Long edge member of a lifting platform, one each side. Four jacks carry the platform near its corners, 4,320 mm apart lengthwise. Dimensions are from the platform's centre, heights from its top face.

- Outer outline of the platform: ±900 mm across, ±2,350 mm along. An end member of the same section meets it at each corner.
- Inner cross members end at ±800 mm. They are welded on at ±480, ±1,600 and ±2,160 mm along.
- Own share of platform weight between the jacks: 1.6 kN, spread.
- A laden frame resting above bends and can press this member down by about 20 mm at mid-length. It must follow without yielding.
- Lowered, the platform has 90 mm from its top face to the screw heads beneath.
- Visible edge, painted, dry hall. 12 a year.

This member has to be stiff enough for its own weight, yet limber enough to follow the frame. Rectangular hollow section of 100 × 70 × 5 mm in S355 does both, laid flat. The 100 mm width fills the space from the cross members to the outline.

Under 1.6 kN it sags 5 × 1,600 × 4,320³/(384 × 210,000 × 1.18 million) = 6.8 mm. Of the 90 mm below the top face, 70 + 6.8 are used. Pressed down by 20 mm, it sees 9.6 × 210,000 × 35 × 20/4,320² = 76 MPa. A deeper section would be stressed more by the same bend.

It is sawn to 4,700 mm on the outer edge with a 45° mitre at both ends. The corner joints then close the tube without caps, and the visible edge runs on round the platform.

CAD program (CadQuery, mm):

```python
"""Platform side, drawn along z from one end of its outer edge.

x points outward, from 850 off the platform's centre; y points up, from 35 below its top face.
"""

import cadquery as cq

HALF_L = 2350
BEAM_W = 100
BEAM_H = 70
BEAM_T = 5
BEAM_R = 8


def bar(w, h, r, length):
    """A rounded bar along z, BEAM_W overlong at each end."""
    return (
        cq.Workplane("XY", origin=(0, 0, -BEAM_W))
        .rect(w, h)
        .extrude(length + 2 * BEAM_W)
        .edges("|Z")
        .fillet(r)
    )


def make_platform_side():
    length = 2 * HALF_L
    mitre = BEAM_W / 2
    beam = bar(BEAM_W, BEAM_H, BEAM_R, length).cut(
        bar(BEAM_W - 2 * BEAM_T, BEAM_H - 2 * BEAM_T, BEAM_R - BEAM_T, length)
    )
    # both ends sawn at 45 degrees, full length at x = mitre
    between_cuts = (
        cq.Workplane("XZ")
        .polyline([
            (BEAM_W, mitre - BEAM_W),
            (BEAM_W, length - mitre + BEAM_W),
            (-BEAM_W, length - mitre - BEAM_W),
            (-BEAM_W, mitre + BEAM_W),
        ])
        .close()
        .extrude(BEAM_H, both=True)
    )
    return beam.intersect(between_cuts)


result = make_platform_side()
```
